A buoy's hollow float is filled with foam through one hole in its deck while air leaves by another. Both holes must then be shut for good.

- Each hole is 14 mm in diameter, in a flat HDPE wall 5 mm thick.
- The closure must be watertight for the buoy's life, under waves, sun and frost, and nobody will ever open it.
- Foam stands behind the wall, so the inside cannot be reached.
- A plate 10 mm thick lies on the deck later. The closure stands in a window of it: keep within 24 mm diameter, centred on the hole, and under 10 mm high.
- 200 are needed a year.

A seal that is never opened and can be reached from one side only is best welded. HDPE does not glue well but melts into itself, so the plug is HDPE too, turned from bar and spun until it fuses.

The weld lies under a flange 22 mm in diameter, which gives a ring 4 mm wide round the hole and stays within the 24 mm allowed. The flange is 5 mm thick. A spigot of 13.75 mm centres the plug while it spins; it is as long as the wall is thick and has a 1 mm chamfer to find the hole.

Two holes, 3 mm wide and 3 mm deep, 12 mm apart, take the pins of the welding tool. They end 2 mm above the weld face, so they open no way for water.

CAD program (FreeCAD, mm):

```python
"""Fill plug. The spigot centres it; the flange's underside melts into the deck."""

import FreeCAD as App
import Part
from FreeCAD import Vector

HULL_WALL = 5
FILL_D = 14
FILL_FLANGE, FILL_FLANGE_T = 22, 5  # the plug's flange is pressed on the deck as it spins
SPIN_D, SPIN_DEEP, SPIN_AT = 3, 3, 6  # two holes for the pins of the welding tool
WELD_PLAY = 0.25
LEAD_IN = 1


def spin_holes():
    return [(Vector(x, 0, FILL_FLANGE_T), SPIN_D, SPIN_DEEP) for x in (-SPIN_AT, SPIN_AT)]


def rim(part, d, z):
    """The round edge of that diameter at that level."""
    return [
        e
        for e in part.Edges
        if isinstance(e.Curve, Part.Circle)
        and abs(2 * e.Curve.Radius - d) < 0.01
        and abs(e.Curve.Center.z - z) < 0.01
    ]


plug = Part.makeCylinder(FILL_FLANGE / 2, FILL_FLANGE_T)
spigot = Part.makeCylinder((FILL_D - WELD_PLAY) / 2, HULL_WALL, Vector(0, 0, -HULL_WALL))
plug = plug.fuse(spigot).removeSplitter()
plug = plug.makeChamfer(LEAD_IN, rim(plug, FILL_D - WELD_PLAY, -HULL_WALL))
for place, d, depth in spin_holes():
    plug = plug.cut(Part.makeCylinder(d / 2, depth, place, Vector(0, 0, -1)))

result = plug
Part.show(result)
```
